The head of a serving robot, about 2 kg, sits on a 25 x 2 mm round steel tube that rises from the shoulders. This part ends the tube and takes the head's mounting sheet, 2.28 mm aluminium with four 4.5 mm holes, 44 mm apart sideways and 18 mm fore and aft around the tube's axis. The head's screws are driven from above. At assembly a neck collar with a 72 mm bore has to drop over it. Stops reach 1 m/s² at most. Tube and part are coated together. Make 60 a year.

With 2 kg above it, this plate is sized by its threads and by the collar, not by stress. It is cut by laser from 4.76 mm S235 and welded to the tube. That thickness gives M4 more than one diameter of thread, and an M4 x 8 screw through the head's sheet passes right through it.

The outline is 56 x 32 mm with 6 mm corners. It measures 60 mm across the corners, so the 72 mm collar drops over it with 6 mm to spare all round. The screw holes keep 6 mm from their centres to the short edges and 7 mm to the long ones.

A 14 mm hole in the middle opens into the tube, which lets it vent while it is welded and coated.

CAD program (CadQuery, mm):

```python
"""Neck cap."""

import cadquery as cq

PLATE = 4.76
VENT_D = 14
NECK_CAP = (56, 32)
NECK_PITCH = (44, 18)

size = NECK_CAP
thickness = PLATE
pitch = NECK_PITCH
hole = 4
middle = VENT_D

result = (
    cq.Workplane("XY")
    .box(*size, thickness, centered=(True, True, False))
    .edges("|Z")
    .fillet(6)
    .cut(
        cq.Workplane("XY")
        .rarray(*pitch, 2, 2)
        .circle(hole / 2)
        .extrude(thickness)
    )
    .cut(cq.Workplane("XY").circle(middle / 2).extrude(thickness))
)
```
